- Covers the backup cells in the side of a robot's cast base. It comes off whenever the cells are changed.
- All heights and widths are from the centre of the battery opening.
- The flat seat is 90 mm wide. A shoulder bounds it 55 mm below the centre; above, it runs at least 54 mm.
- A gasket rebate in the seat reaches 39.5 mm to each side and 42.5 mm up and down. Its sponge stands 0.5 mm proud and must be pressed flush.
- Four M4 threads: 34 mm to each side, 44 mm up and down. They lie outside the rebate. Three run right through the wall into the base; one of the upper two ends blind in thicker metal.
- The cells end 0.7 mm behind the seat's plane.
- IP67, and now and then a knock from a trolley; 400 a year.

The lid has to cover the rebate, stay on the seat, and keep clear of the cells 0.7 mm behind it. A flat plate does all three, since nothing on its inner side projects.

It measures 82 by 102 mm. That leaves 1.5 mm of metal contact beside the rebate at the sides and 8.5 mm at top and bottom, where the screws are. The plate stops 4 mm above the shoulder, so a fitter can get a blade under it if the sponge sticks.

I use 3 mm 5052-H32: stiff enough to press the sponge between screws 88 mm apart, and it won't crack when knocked. The metal seat limits the squeeze, however often the lid is refitted.

The sponge doesn't seal the screws: they stand outside it, three of them in threads that open into the base, and water could creep in along those. So all four threads get fresh flange sealant each time the lid goes on, and nobody has to pick out the blind one.

Four 4.5 mm holes and 6 mm corners complete it. It is laser cut, deburred and painted.

The model, in CadQuery:

```python
"""Battery lid, drawn where it sits on the robot: z is up and +y points out of the base.

The centre of the battery opening is at x = 0, z = 209, and the seat is at y = 89.
"""

import cadquery as cq

CLEARANCE = {3: 3.4, 4: 4.5, 5: 5.5, 6: 6.6, 8: 9, 10: 11}
BATTERY_LID_T = 3
BATTERY_Y = 89
BATTERY_Z = 209

plate = (
    cq.Workplane("XZ", origin=(0, BATTERY_Y, BATTERY_Z))
    .rect(82, 102)
    .extrude(-BATTERY_LID_T)
    .edges("|Y")
    .fillet(6)
    .faces(">Y")
    .workplane(centerOption="CenterOfMass")
    .rarray(68, 88, 2, 2)
    .hole(CLEARANCE[4])
)

result = plate
```
